- Last gear of a toy's gearbox. It turns a 3 mm hexagon steel shaft (2.94 to 3.00 over flats), which is pushed through it by hand.
- Depths run along the shaft from the end of the neighbouring gear, which turns faster on the same shaft.
- Driven by a nylon pinion: 9 teeth, module 0.6, shift +0.4, at 13.5 mm centres, reaching to depth 5.1. Ratio 4.
- The case stops it at depth 15.1. Nothing else holds it along the shaft.
- Case wall: 11.9 mm from the axis.
- Torque: 75 mN m rated, 182 at a stall, with no clutch before it. Speed 32 rpm.
- 20,000 a year; greased.

With no clutch, the teeth must bear a stall. Thirty-six teeth of module 0.6 have a pitch radius of 10.8 mm, so they carry 182 / 10.8 = 17 N. At 5 mm width and a form factor of 0.23 that bends them with 25 MPa. Acetal yields near 65, slides well on the nylon pinion, and moulds to its final shape.

The hexagon carries the torque by its shape. The socket is 3.04 over flats, so the gear slides on without force. Two straight lands of 2.8 mm meet inside, and drafted throats lead to them from both ends.

A hub 9.9 mm long and 6.6 across reaches to the case's stop. Gear and hub measure 14.9 in a room of 15.1, so the gear stays in the pinion's plane without a clip.

Both faces are sunk by 1.5 mm to a web of 2, which keeps the walls even and the moulding round. The tips reach 11.2 mm, inside the case wall.

The part in CadQuery (millimetres):

```python
"""Output gear."""

from math import acos, cos, degrees, pi, radians, sin, tan
import cadquery as cq

DRAFT, PIN_DRAFT = 1, 0.6
HEX_SOCKET, SOCKET_LAND = 3.04, 2.8  # a sliding fit: the hexagon carries the torque by its shape
HUB_D = 6
OUTPUT_MODULE, PRESSURE, SHIFT, BACKLASH, ROOT_ROUND = 0.6, 20, 0.4, 0.08, 0.25
OUTPUT_TEETH = 36
OUTPUT_FACE, OUTPUT_WEB, OUTPUT_HUB = 5, 2, 9.9


def polar(r, angle):
    return r * cos(radians(angle)), r * sin(radians(angle))


def turned(points):
    """A closed (radius, z) profile revolved about the Z axis."""
    return cq.Workplane("XZ").polyline(points).close().revolve(360, (0, 0, 0), (0, 1, 0))


def hex_socket(mouth, end):
    """The room of a socket for the 3 mm hexagon shaft: a coned lead-in, a drafted throat and a straight land."""
    r, way = HEX_SOCKET / 2, 1 if end > mouth else -1
    throat = abs(end - mouth) - SOCKET_LAND
    wide = r + throat * tan(radians(PIN_DRAFT))
    corners = 2 / cos(radians(30))  # diameter over corners for each mm from centre to flat
    room = (
        cq.Workplane("XY", origin=(0, 0, mouth))
        .polygon(6, wide * corners)
        .workplane(offset=way * throat)
        .polygon(6, r * corners)
        .loft(ruled=True)
    )
    land = (
        cq.Workplane("XY", origin=(0, 0, end))
        .polygon(6, r * corners)
        .extrude(-way * SOCKET_LAND)
    )
    lead_in = turned([(0, mouth), (r + 0.5, mouth), (r - 0.1, mouth + way * 0.6), (0, mouth + way * 0.6)])
    return room.union(land).union(lead_in)


def gear_outline(teeth, shift, module):
    """Involute teeth with round roots, each flank an arc through three of its points; a tooth points along +x."""
    pitch = module * teeth / 2
    base, tip, root = pitch * cos(radians(PRESSURE)), pitch + module * (1 + shift), pitch - module * (1.25 - shift)
    thinning = BACKLASH if shift < 0 else 0

    def involute(angle):
        return tan(angle) - angle

    def half_width(r):
        thick = module * (pi / 2 + 2 * shift * tan(radians(PRESSURE))) - thinning
        return degrees(thick / (2 * pitch) + involute(radians(PRESSURE)) - involute(acos(min(base / r, 1))))

    start = max(base, root + ROOT_ROUND)
    middle = (start + tip) / 2
    profile = cq.Workplane("XY").moveTo(*polar(start, -half_width(start)))
    for k in range(teeth):
        a, following = 360 * k / teeth, 360 * (k + 1) / teeth
        profile = (
            profile
            .threePointArc(polar(middle, a - half_width(middle)), polar(tip, a - half_width(tip)))
            .threePointArc(polar(tip, a), polar(tip, a + half_width(tip)))
            .threePointArc(polar(middle, a + half_width(middle)), polar(start, a + half_width(start)))
            .threePointArc(polar(root, (a + following) / 2), polar(start, following - half_width(start)))
        )
    return profile.close()


def make_output_gear():
    """It slides on the hexagon, between the neighbouring gear and the case's stop. Its face toward that gear lies on z = 0, which is depth 0.1 with the play shared between both ends; depth runs toward -z."""
    hub, rim, depth = (HUB_D + 0.6) / 2, OUTPUT_MODULE * OUTPUT_TEETH / 2 - 2.6, (OUTPUT_FACE - OUTPUT_WEB) / 2
    gear = gear_outline(OUTPUT_TEETH, -SHIFT, OUTPUT_MODULE).extrude(-OUTPUT_FACE)
    for face, floor in ((0, -depth), (-OUTPUT_FACE, depth - OUTPUT_FACE)):
        gear = gear.cut(turned([(hub, face), (rim, face), (rim - 0.3, floor), (hub + 0.3, floor)]))
    bottom = -OUTPUT_FACE - OUTPUT_HUB
    hub_end = hub - OUTPUT_HUB * tan(radians(DRAFT))
    gear = gear.union(turned([(0, -OUTPUT_FACE), (hub, -OUTPUT_FACE), (hub_end, bottom), (0, bottom)]))
    for mouth in (bottom, 0):
        gear = gear.cut(hex_socket(mouth, -OUTPUT_FACE))
    return gear


result = make_output_gear()
```
